- First gear of a small servo. It takes the motor's torque to a wheel at 5 to 1.
- Datum: the motor's front face, on its axis.
- Motor shaft: 1.5 mm, knurled, ending at z = 4.3. A boss 5 mm across stands up to z = 1.
- Mating wheel: 50 teeth, module 0.3, 20 degrees, profile shift -0.4, with the backlash already taken off its teeth. It lies at z = 3.1 to 4.1, on a centre distance of 9.0 mm.
- Room: a round hood, 4.2 mm across at its narrowest, closed at z = 4.5.
- 7.3 mN m at stall in both directions, up to 9,200 rpm, greased.
- Yearly need: 50,000.

A ratio of 5 against 50 teeth means 10 teeth, few enough to be undercut. A profile shift of +0.4 all but removes that and balances the wheel's -0.4, so the 9.0 mm centres stay. It also lifts the root to 2.49 mm, leaving 0.5 mm of metal over the shaft. The tips reach 3.84 mm and clear the hood by about 0.18 mm.

The load is small: 7.3 mN m / 1.5 mm = 4.9 N, or some 54 MPa in a tooth over the wheel's 1 mm face. Brass C360 carries that, and it turns and hobs quickly from bar.

The bore is 1.45 mm, pressed onto the 1.5 mm knurl. The pinion is 2.2 mm long, more than twice the wheel's width, to give the press fit length. Set flush with the shaft's end, it overlaps the wheel on both sides and stays 1.1 mm off the motor's boss.

The model, in CadQuery:

```python
"""Motor pinion. Its lower end lies on z = 0, which is 2.1 mm above the motor's front face once fitted.

The wheels' and pinions' heights listed below count from the floor of the servo's case.
"""

import math
import cadquery as cq

PRESSURE_ANGLE = 20
STAGES = [(0.3, 10, 50, 0.4), (0.3, 11, 49, 0.5), (0.4, 10, 35, 0.4), (0.5, 12, 32, 0.3)]  # module, pinion, wheel, shift
PINIONS = [(module, pinion, shift) for module, pinion, wheel, shift in STAGES]  # on the motor and on gears 1, 2 and 3
FACES = [1, 1.3, 2.2, 3.7]  # the wheels' widths
END_FLOAT = 0.05
WHEEL_GAP = 0.35  # more than two neighbours can float toward each other
WHEEL_1_Z = 27.5
WHEEL_2_Z = WHEEL_1_Z + FACES[0] + WHEEL_GAP
PINION_3_Z = WHEEL_2_Z + FACES[1] + WHEEL_GAP
OUTPUT_Z = PINION_3_Z
WHEEL_3_Z = OUTPUT_Z + FACES[3] + WHEEL_GAP
GEAR_3_TOP = WHEEL_3_Z + FACES[2]
HAT_ROOF = 2
HAT_H = WHEEL_3_Z - WHEEL_GAP - WHEEL_2_Z
PINION_2_Z = WHEEL_2_Z + HAT_H - HAT_ROOF
PINION_L = [2.2, PINION_3_Z - END_FLOAT - WHEEL_1_Z, GEAR_3_TOP + 0.2 - PINION_2_Z, GEAR_3_TOP - PINION_3_Z]
MOTOR_PINION_BORE = 1.45


def polar(radius, degrees):
    return radius * math.cos(math.radians(degrees)), radius * math.sin(math.radians(degrees))


def tip_d(module, teeth, shift):
    return module * (teeth + 2 + 2 * shift)


def root_d(module, teeth, shift):
    return module * (teeth - 2.5 + 2 * shift)


def involute_outline(module, teeth, shift):
    """Spur teeth, the first on +x."""
    alpha = math.radians(PRESSURE_ANGLE)
    base = module * teeth / 2 * math.cos(alpha)
    foot, top = root_d(module, teeth, shift) / 2, tip_d(module, teeth, shift) / 2

    def half(radius):
        roll = math.acos(min(base / radius, 1))
        at_pitch = (math.pi / 2 + 2 * shift * math.tan(alpha)) / teeth
        return math.degrees(at_pitch + math.tan(alpha) - alpha - math.tan(roll) + roll)

    start, pitch = max(base, foot), 360 / teeth
    middle = (start + top) / 2
    outline = cq.Workplane("XY").moveTo(*polar(foot, -half(start)))
    for k in range(teeth):
        angle = k * pitch
        if start > foot:
            outline = outline.lineTo(*polar(start, angle - half(start)))
        outline = (
            outline
            .threePointArc(polar(middle, angle - half(middle)), polar(top, angle - half(top)))
            .threePointArc(polar(top, angle), polar(top, angle + half(top)))
            .threePointArc(polar(middle, angle + half(middle)), polar(start, angle + half(start)))
        )
        if start > foot:
            outline = outline.lineTo(*polar(foot, angle + half(start)))
        outline = outline.threePointArc(
            polar(foot, angle + pitch / 2), polar(foot, angle + pitch - half(start))
        )
    return outline.close()


pinion = (
    involute_outline(*PINIONS[0])
    .extrude(PINION_L[0])
    .faces(">Z")
    .workplane(origin=(0, 0, 0))
    .hole(MOTOR_PINION_BORE)
)

result = pinion
```
